- Closes one large face of a battery module and cools it in still air. The module stands with y upright.
- Datum: inner face z 0, x from the gas edge, y from the middle.
- Frame: nylon, 440 × 450, corner radius 11, its edge at z -11.2; a 3 mm tongue enters behind the plate's edge, 2.6 mm in from the outline. It may swell by 0.2%.
- M4 screws (8 mm heads) into flanged inserts at x 35, 216, 371 (y 0) and x 11.5, 220, 417 (y ±214).
- Six pads, 44 × 150, at x 52 to 332 in steps of 56, alternately at y -116 and 116, together push outward with about 1.7 kN and bring 17 W.
- Cabinet clamps press on 80 mm squares at the corners. Nothing above z 7.
- M5 earth screws at y ±196, z -5.5, entering along x from the edge at x 440; heads, washers and a 1 mm strap need 6 mm below the edge. The frame's tongue leaves 26 mm free at each.
- 60,000 a year, under 4 kg each.

Fins, a rim all round, clamping pads and screw seats in one piece, 60,000 times a year, call for pressure die casting in A380. Only the two earth points are drilled and tapped.

The slab is 3.5 mm thick. Sixty-three fins, 2.5 mm high at 6.9 mm pitch, run along y so that warm air rises between them. They also stiffen the plate against the pads.

Flat corner pads, 97 × 102 mm before edges and draft, stand 1 mm above the fins and take the clamps. They are cored 3 mm deep from behind, with 3 mm ribs between the cores, to avoid thick metal.

The middle screw has a 4.6 mm hole and centres the plate. The others have 5.8 mm, which gives 0.9 mm each way. The farthest screw is 296 mm from the middle one, where 0.2% of swelling is 0.6 mm.

The rim is 1.8 mm thick at its edge. Recesses keep the earth screws inside the outline. Their walls are 12 mm high and would drag in the die if they were straight, so they have 1° of draft, or 0.2 mm over their height, opening toward the rim's edge. The recesses are 6.2 mm deep at that edge, which leaves the heads, washers and strap their 6 mm further in. The screws' seats lean by the same 1°, less than 0.2 mm across a head, which washers and strap take up.

CAD program (build123d, mm):

```python
"""Cooling plate."""

from math import radians, tan
from build123d import *

LENGTH, HEIGHT, THICK, CORNER_R = 440, 450, 88, 11
BAND = 52  # black wall between the plates
SCREW_Y = 214
PAD_SCREWS = [(x, s * SCREW_Y) for x in (11.5, 220, 417) for s in (1, -1)]
BOSS_SCREWS = [(35, 0), (216, 0), (371, 0)]
CELL_ROOM = 65.7
LIP_T = 1.1
FOIL_T, GAP_PAD_T, GAP_PAD_SQUEEZE, FILM_T = 0.3, 3.5, 1, 0.25  # collector foil, thermal pad and its squeeze, film: the layers under the plate
FOIL_Z = CELL_ROOM / 2 + LIP_T
PLATE_Z = FOIL_Z + FOIL_T + GAP_PAD_T - GAP_PAD_SQUEEZE + FILM_T
PLATE_T, PLATE_TOP, EDGE_CHAMFER = 3.5, THICK / 2 - PLATE_Z, 3.5
RIM_T, RIM_DEPTH, RIM_DRAFT, CORE_DRAFT = 1.8, PLATE_Z - BAND / 2, 2, 3
FINS, FIN_PITCH, FIN_H, FIN_ROOT, FIN_TIP, FIN_R = 63, 6.9, 2.5, 3.6, 2.6, 0.8
CORNER_PAD, CORNER_PAD_R, EDGE_PAD, EDGE_PAD_X, PAD_R, PAD_DRAFT = (97, 102), 7, (90, 26), 251, 3, 8
BOSS_D, BOSS_H, BOSS_RECESS_D, COUNTERBORE_D = 20, 2.8, 14, 10
CENTRE_HOLE_D, SCREW_HOLE_D, HOLE_DRAFT = 4.6, 5.8, 6  # the middle screw centres the plate, the others let the frame swell
NICK_X, NICK_D, NICK_DEPTH = 26, 7, 2
PAD_CORE, PAD_LAND, PAD_RIB_T, PAD_RIB_PITCH, SEAT_LAND, EARTH_LAND = 3, 5, 3, 12, 19, 36
EARTH_Y, EARTH_Z, EARTH_W, EARTH_DEPTH, EARTH_DRAFT = 196, 31.5, 14, 6.2, 1  # depth at the rim's edge; the draft leaves 6 at the screws
EARTH_THREAD, EARTH_GRIP, EARTH_BOSS_D, NOTCH_R = 5, 8, 10, 1.5
EARTH_BOSS_X = LENGTH - EARTH_DEPTH - EARTH_GRIP + EARTH_BOSS_D / 2
UP = (Align.CENTER, Align.CENTER, Align.MIN)
DOWN = (Align.CENTER, Align.CENTER, Align.MAX)


def outline(inset=0.0, notched=True):
    """The module's plan, with the recesses for the earth screws."""
    with BuildSketch() as plan:
        with Locations((LENGTH / 2, 0)):
            RectangleRounded(LENGTH - 2 * inset, HEIGHT - 2 * inset, CORNER_R - inset)
        if notched:
            with Locations((LENGTH, EARTH_Y), (LENGTH, -EARTH_Y)):
                Rectangle(2 * (EARTH_DEPTH + inset), EARTH_W + 2 * inset, mode=Mode.SUBTRACT)
            fillet([v for v in plan.vertices() if abs(abs(v.Y) - EARTH_Y) < EARTH_W], NOTCH_R)
    return plan.sketch


def pad_areas():
    """Left end, right end and height of the flat pads along one edge."""
    return [(0, *CORNER_PAD), (LENGTH - CORNER_PAD[0], LENGTH - EARTH_DEPTH - RIM_T, CORNER_PAD[1]),
            (EDGE_PAD_X - EDGE_PAD[0] / 2, EDGE_PAD_X + EDGE_PAD[0] / 2, EDGE_PAD[1])]


def plate_casting():
    rim_plane, face = Plane.XY.offset(-RIM_DEPTH), Plane.XY.offset(PLATE_T)
    pad_h = PLATE_TOP - PLATE_T
    lands = [(x, SEAT_LAND) for x, _ in PAD_SCREWS] + [(EARTH_BOSS_X, EARTH_LAND)]
    with BuildPart() as envelope:
        with BuildSketch(rim_plane):
            add(outline(notched=False))
        extrude(amount=RIM_DEPTH + PLATE_TOP, taper=RIM_DRAFT)
        chamfer(envelope.edges().group_by(Axis.Z)[-1], EDGE_CHAMFER)
    with BuildPart() as plate:
        # Finned slab
        with BuildSketch(Plane.XZ) as section:
            with Locations((LENGTH / 2, PLATE_T + FIN_H)):
                Rectangle(2 * LENGTH, THICK, align=(Align.CENTER, Align.MAX))
                floor, mouth = (FIN_PITCH - FIN_ROOT) / 2, (FIN_PITCH - FIN_TIP) / 2
                with GridLocations(FIN_PITCH, 0, FINS - 1, 1):
                    Polygon((-floor, -FIN_H), (floor, -FIN_H), (mouth, 0), (-mouth, 0), align=None, mode=Mode.SUBTRACT)
            fillet(section.vertices().filter_by_position(Axis.X, 0, LENGTH), FIN_R)
        extrude(amount=HEIGHT, both=True)
        # Flat pads and screw bosses
        with BuildSketch(face):
            with Locations((LENGTH / 2, 0)), GridLocations(LENGTH, HEIGHT, 2, 2):
                RectangleRounded(2 * CORNER_PAD[0], 2 * CORNER_PAD[1], CORNER_PAD_R)
            with Locations((EDGE_PAD_X, 0)), GridLocations(0, HEIGHT, 1, 2):
                RectangleRounded(EDGE_PAD[0], 2 * EDGE_PAD[1], PAD_R)
        extrude(amount=pad_h, taper=PAD_DRAFT)
        with BuildSketch(face), Locations(BOSS_SCREWS):
            Circle(BOSS_D / 2)
        extrude(amount=BOSS_H, taper=PAD_DRAFT)
        add(envelope.part, mode=Mode.INTERSECT)
        # Hollow inside the rim
        with BuildSketch(rim_plane):
            add(outline(RIM_T))
        hollow = extrude(amount=RIM_DEPTH, taper=CORE_DRAFT, mode=Mode.PRIVATE)
        add(hollow.fillet(FIN_R, hollow.edges().group_by(Axis.Z)[-1]), mode=Mode.SUBTRACT)
        # The pads are cored from behind, with ribs that carry the heat across
        with BuildSketch():
            for left, right, high in pad_areas():
                count = round((right - left - 2 * PAD_LAND) / PAD_RIB_PITCH)
                for k in range(count):
                    x = (left + right) / 2 + (k - (count - 1) / 2) * PAD_RIB_PITCH
                    land = max([size for at, size in lands if abs(x - at) < PAD_RIB_PITCH], default=PAD_LAND)
                    if high - land > 2 * PAD_LAND:
                        with Locations((x, 0)), GridLocations(0, HEIGHT - high - land + PAD_LAND, 1, 2):
                            RectangleRounded(PAD_RIB_PITCH - PAD_RIB_T, high - land - PAD_LAND, PAD_R)
        cores = extrude(amount=PAD_CORE, taper=PAD_DRAFT, mode=Mode.PRIVATE)
        add([core.fillet(FIN_R, core.edges().group_by(Axis.Z)[-1]) for core in cores.solids()], mode=Mode.SUBTRACT)
        # Screw seats and cored holes
        slope = tan(radians(PAD_DRAFT))
        for places, d in ((PAD_SCREWS, COUNTERBORE_D), (BOSS_SCREWS, BOSS_RECESS_D)):
            with Locations(face), Locations(places):
                Cone(d / 2, d / 2 + pad_h * slope, pad_h, align=UP, mode=Mode.SUBTRACT)
        for places, d in ((BOSS_SCREWS[1], CENTRE_HOLE_D), (BOSS_SCREWS[::2] + PAD_SCREWS, SCREW_HOLE_D)):
            with Locations(places):
                Cone(d / 2, d / 2 + PLATE_T * tan(radians(HOLE_DRAFT)), PLATE_T, align=UP, mode=Mode.SUBTRACT)
        # Nicks in the edge of the front pads
        with Locations((NICK_X, 0, PLATE_TOP)), GridLocations(0, HEIGHT - 2 * EDGE_CHAMFER, 1, 2):
            Cone(NICK_D / 2 - NICK_DEPTH * slope, NICK_D / 2, NICK_DEPTH, align=DOWN, mode=Mode.SUBTRACT)
        # Recessed M5 earth points
        with Locations((EARTH_BOSS_X, 0)), GridLocations(0, 2 * EARTH_Y, 1, 2):
            Cone(EARTH_BOSS_D / 2, EARTH_BOSS_D / 2 + RIM_DEPTH * tan(radians(RIM_DRAFT)), RIM_DEPTH, align=DOWN)
        with BuildSketch(rim_plane), Locations((LENGTH, EARTH_Y), (LENGTH, -EARTH_Y)):
            RectangleRounded(2 * EARTH_DEPTH, EARTH_W, NOTCH_R)
        extrude(amount=RIM_DEPTH + 1, taper=EARTH_DRAFT, mode=Mode.SUBTRACT)
    return plate.part


with BuildPart() as plate:
    add(plate_casting())
    with Locations(Plane.YZ.offset(LENGTH - EARTH_DEPTH)), Locations([(s * EARTH_Y, EARTH_Z - PLATE_Z) for s in (1, -1)]):
        Hole(EARTH_THREAD / 2, EARTH_GRIP + 1)

result = plate.part
```
